The sheet-steel case of a mains unit has a floor and a rear wall folded from one 1.0 DC01 sheet. Their side flanges, 15 deep, are parted by a 1 mm mitre at the corner, so the fold alone resists bending there. We need a piece that bridges this mitre, one on each side of the case: 20,000 a year.

Datum: the corner's outside, y forward, z up. The piece lies against the flanges' inner faces. The fold's inside curve ends 2 from the datum on both legs. A threaded collar, 5 across and 1.1 high, stands on the flange at y 33, z 8.

Air slots in the cover begin at y 65.5 and must stay open. A cable loop begins at z 66.

Worst load: a plug pulled rearward with 60 N, 170 above the floor. Assume one corner takes it all: 10.2 N·m. Indoors.

The mitre leaves nothing but a 1 mm fold to hold the wall upright, and a thin sheet is weak when bent flat. A plate standing on edge across the gap takes the same moment in its own plane.

I use a flat triangle of 1.0 DC01 with 60 legs. It is the same steel and thickness as the flanges, which suits spot welding. Along the mitre it is about 51 deep, so the section modulus is 1 x 51² / 6 = 434 mm³ and the stress 10,200 / 434 = 24 MPa.

The legs start 2.5 from the corner, clear of the fold's curve, and end at 62.5, short of the air slots and the cable loop. The toes are 14 wide and reach past each flange's edge.

A 6 mm hole drops over the 5 mm collar and locates the plate for welding. Having no bends, one blank serves both sides and comes from a single die stroke.

The model, in OpenSCAD:

```openscad
// Corner gusset, drawn lying flat: from the corner's outside, x runs forward and y up; z is through the sheet, from its middle.

$fn = 96;

LENGTH = 286;
SHEET_T = 1;  // the same as the flanges
FLANGE_HOLE = 8;  // from the outside of the fold
FLANGE_R = 2;
MIDDLE_Y = LENGTH / 2;
SKIRT_SCREW_YS = [for (k = [-1, 0, 1]) MIDDLE_Y + k * 110];
GUSSET_L = 60;
GUSSET_TOE = 14;
GUSSET_INSET = 2.5;
GUSSET_HOLE = 6;
GUSSET = [
    [0, 0],
    [GUSSET_L, 0],
    [GUSSET_L, GUSSET_TOE],
    [GUSSET_TOE, GUSSET_L],
    [0, GUSSET_L]
];
GUSSET_PILOT = [SKIRT_SCREW_YS[0], FLANGE_HOLE];  // the collar that locates it

module plate() {
    difference() {
        offset(r = FLANGE_R)
            offset(delta = -FLANGE_R)
                translate([GUSSET_INSET, GUSSET_INSET])
                    polygon(GUSSET);
        translate(GUSSET_PILOT)
            circle(d = GUSSET_HOLE);
    }
}

module gusset() {
    linear_extrude(height = SHEET_T, center = true)
        plate();
}

gusset();
```
